In a robot thumb this screw moves a brass nut, threaded M4 × 0.7 and 4.3 mm long, whose middle travels from z -0.1 to 9.1 along the screw's axis; the nut pulls with up to 350 N toward -z, and with less the other way. A thrust ball bearing 4 × 9 × 4 fills z 12.8 to 16.8, a bronze plate with a 4 mm bore lies at 18.1 to 19.6, and a gear 2.2 thick, with its faces at z 19.8 and 22, turns the screw at up to 3,300 rpm with 115 mN·m. The nut must stay where it is when the motor is off; 300 screws are needed a year, running in grease.

Holding without power decides the thread: single-start M4 × 0.7, with a lead angle near 3.6°, doesn't run back in brass. Thread, collar and journal need one axis, so the screw is turned, from 303 stainless.

The thread runs from z -2.4 to 11.8 and reaches past the nut at both ends of its travel; at the lower end the nut's last 0.4 lies over the start chamfer. At 350 N its core carries about 45 MPa.

A collar 7 mm across and 1.2 high sits at z 16.8. The strong pull presses it on the ball bearing; the weaker push goes to the bronze plate, which saves a second bearing. Between the two it has 0.1 of end play.

Above the collar a 3.96 journal runs in the plate. The end steps down to 3 mm for the gear and has a flat 1.1 from the axis. The flat carries the torque, with about 33 MPa of shear in the 2.6 mm that it leaves, and the step sets the gear's height.

CAD program (FreeCAD, mm):

```python
"""Thumb screw. Its collar lies between the thrust bearing and the thrust plate, and its gear sits on a flat.."""

import FreeCAD as App
import Part
from FreeCAD import Vector

PLAY = 0.04
SCREW_D = 4
THUMB_SECOND_TOP = 22
THUMB_SECOND_WIDTH = 2.2
SHAFT_D = 3
THRUST_H = 4
COLLAR_H = 1.2


def lathe(*corners):
    """A solid of revolution about z from corners (r, z)."""
    points = [Vector(r, 0, z) for r, z in corners]
    face = Part.Face(Part.makePolygon(points + points[:1]))
    return face.revolve(Vector(0, 0, 0), Vector(0, 0, 1), 360)


SHAFT_FLAT = 1.1


def flat_cut(low, high):
    """Takes the flat off a shaft, on +x."""
    return Part.makeBox(5 - SHAFT_FLAT, 10, high - low, Vector(SHAFT_FLAT, -5, low))


BLOCK_BOTTOM = 11.8
THUMB_THRUST_Z = BLOCK_BOTTOM + 1
THUMB_COLLAR_Z = THUMB_THRUST_Z + THRUST_H
THUMB_COLLAR_D = 7
THUMB_SCREW_TIP = -2.4
THUMB_COLLAR_TOP = THUMB_COLLAR_Z + COLLAR_H
THUMB_GEAR_Z = THUMB_SECOND_TOP - THUMB_SECOND_WIDTH
JOURNAL_R = (SCREW_D - PLAY) / 2
THUMB_SCREW_PROFILE = [(0, THUMB_SCREW_TIP), (1.4, THUMB_SCREW_TIP), (SCREW_D / 2, THUMB_SCREW_TIP + 0.6), (SCREW_D / 2, THUMB_COLLAR_Z),
                       (THUMB_COLLAR_D / 2, THUMB_COLLAR_Z), (THUMB_COLLAR_D / 2, THUMB_COLLAR_TOP), (JOURNAL_R, THUMB_COLLAR_TOP),
                       (JOURNAL_R, THUMB_GEAR_Z), (SHAFT_D / 2, THUMB_GEAR_Z), (SHAFT_D / 2, THUMB_SECOND_TOP - 0.2), (1.3, THUMB_SECOND_TOP),
                       (0, THUMB_SECOND_TOP)]

part = lathe(*THUMB_SCREW_PROFILE)
part = part.cut(flat_cut(THUMB_GEAR_Z, THUMB_SECOND_TOP))

result = part.removeSplitter()
Part.show(result)
```
